Behind the top row of a solar panel's cells, 5.9 A must travel sideways from the outermost column to a lead near the middle. Distances are from the panel's centre line. The outer column's connector offers a soldering edge 80 mm long and 4 mm wide, centred at 190.5 mm; the lead is a 12 mm ribbon centred at 22 mm.

Both lie on one level and run under this part. Another live lead occupies the centre line, 6 mm to each side, and must stay well clear. Between the insulating mask and the backsheet there is 0.45 mm, of which the connector takes 0.15 mm. Hot-melt film fills the rest, and the laminate works from -40 to +85 °C. A year's production takes 40,000.

A straight path between two joints on one level needs no shaped part. I cut 12 x 0.15 mm copper ribbon to length and tin it.

Its section is 1.8 mm², so 5.9 A gives 3.3 A/mm². Over the 168.5 mm between the joints' centres the resistance is 0.0000172 x 168.5 / 1.8 = 1.6 mΩ, which costs about 10 mV. Thicker ribbon would eat into the 0.15 mm of film left between it and the backsheet.

The length is 214.5 mm, from 16 mm to 230.5 mm. The inner end is flush with the lead's near edge, so the joint is a full 12 mm square and 10 mm remain to the live lead on the centre line. The outer end is flush with the connector, so all 80 mm of its edge can be soldered.

The model, in build123d:

```python
"""Output bus, drawn about its own middle, which lies 123.25 mm from the panel's centre line."""

from build123d import *

COLUMNS = 4
PITCH = 127
FOIL_T = 0.15
PAD_PITCH = 38
TAB_W = 4
RIBBON_W = 12
POLE_PITCH = 22
COLUMN_X = [(i - (COLUMNS - 1) / 2) * PITCH for i in range(COLUMNS)]
COMB_L = 2 * PAD_PITCH + TAB_W
BUS_FROM, BUS_TO = POLE_PITCH - RIBBON_W / 2, COLUMN_X[-1] + COMB_L / 2
outline = Rectangle(BUS_TO - BUS_FROM, RIBBON_W)
thickness = FOIL_T

with BuildPart() as part:
    extrude(outline, thickness)

result = part.part
```
